- Front half of the round cover over a reception robot's wheelbase; guests see it and bump into it.
- Datum: floor, and the base's centre.
- Rests on a deck 476 mm across, top 212 mm up. A chassis plate of 255 mm radius lies 82 to 88 mm up. Four lugs bonded inside the cover stand on this plate and are screwed to it from below.
- The robot's body begins 236 mm up and stays on while this cover slides off forwards.
- A lidar turret, 56 mm across, stands through the top 175 mm ahead of centre.
- The rear half meets it 70 mm ahead of centre, flush.
- Three pairs of 16 mm sonar barrels, 23 mm apart: straight ahead 110 mm up, and 50° to each side 128 mm up. Their holders are bonded inside the cover and come off with it.
- A clip-on rubber safety edge for 3 mm walls goes on the lower rim, about 65 mm up.
- Outer radius up to 300 mm; 150 a year; wiped with damp cloths.

At 150 a year, a mould for a half drum over half a metre wide doesn't pay, so the cover is vacuum formed in ABS. It is pulled as a whole round tub and trimmed at the seam. The finished wall is 3 mm, as the safety edge needs.

The side narrows from 274 mm radius at the rim to 267 mm at the top. This 2.6° lets the tub leave its mould, and the rim clears the chassis plate by about 15 mm. The top edge is rounded to 8 mm.

The top lies on the deck at 212 mm and ends at 215 mm, 21 mm below the body. A 60 mm slot for the turret runs out to the seam, so the cover slides off forwards without being lifted. The turret has 2 mm each side. The sonar holes are 16.5 mm, drilled in a jig after trimming.

The model, in OpenSCAD:

```openscad
// Base front cover.

$fn = 96;

SIDES = [-1, 1];  // the robot's right, then its left
WALL = 3;
SEAM = 0.8;
BASE_R = 274;
BASE_LOW = 66;
BASE_TOP = 215;
BASE_EDGE = 8;
BASE_SEAM_Y = -70;
BASE_DRAFT = 2.6;
SONARS = [[0, 110], [-50, 128], [50, 128]];  // angle from the front, height
SONAR_PITCH = 23;
SONAR_HOLE = 16.5;
LIDAR_Y = -175;
LIDAR_OPENING = 60;
COVER_OPENING = [LIDAR_OPENING, BASE_SEAM_Y + 30, LIDAR_Y - LIDAR_OPENING / 2, 28];  // width, from y, to y, corner radius
EDGE_STEPS = 12;
eps = 0.1;

function base_radius(z, inset = 0) =
    BASE_R - inset - (z - BASE_LOW) * tan(BASE_DRAFT);

// Half section of the drafted body, with its top edge rounded.
module base_profile(wall = 0, below = 0) {
    low = BASE_LOW - below;
    top = BASE_TOP - wall;
    edge = BASE_EDGE - wall;
    edge_z = top - edge;
    edge_x = base_radius(edge_z, wall) - edge / cos(BASE_DRAFT);
    polygon(concat(
        [[0, low], [base_radius(low, wall), low]],
        [for (i = [0 : EDGE_STEPS])
            let (a = BASE_DRAFT + (90 - BASE_DRAFT) * i / EDGE_STEPS)
            [edge_x + edge * cos(a), edge_z + edge * sin(a)]],
        [[0, top]]
    ));
}

// The front half of the hollow base.
module base_shell() {
    rotate([0, 0, 180])
        rotate_extrude(angle = 180, $fn = 360)
            difference() {
                base_profile();
                base_profile(WALL, 1);
            }
}

module cover_opening(width, start, end, radius) {
    translate([0, (start + end) / 2, BASE_TOP - WALL - eps])
        linear_extrude(WALL + 2 * eps)
            offset(r = radius)
                square([width - 2 * radius, abs(end - start) - 2 * radius], center = true);
}

// A pair of holes through the wall, at that angle from the front.
module sonar_holes(angle, z) {
    rotate([0, 0, angle])
        for (s = SIDES)
            translate([s * SONAR_PITCH / 2, -base_radius(z, WALL), z])
                rotate([90, 0, 0])
                    cylinder(d = SONAR_HOLE, h = 12, center = true);
}

difference() {
    base_shell();
    cover_opening(COVER_OPENING[0], COVER_OPENING[1], COVER_OPENING[2], COVER_OPENING[3]);
    // everything behind the seam
    translate([-BASE_R - 1, BASE_SEAM_Y - SEAM / 2, BASE_LOW - 1])
        cube([2 * BASE_R + 2, BASE_R, BASE_TOP - BASE_LOW + 2]);
    for (sonar = SONARS)
        sonar_holes(sonar[0], sonar[1]);
}
```
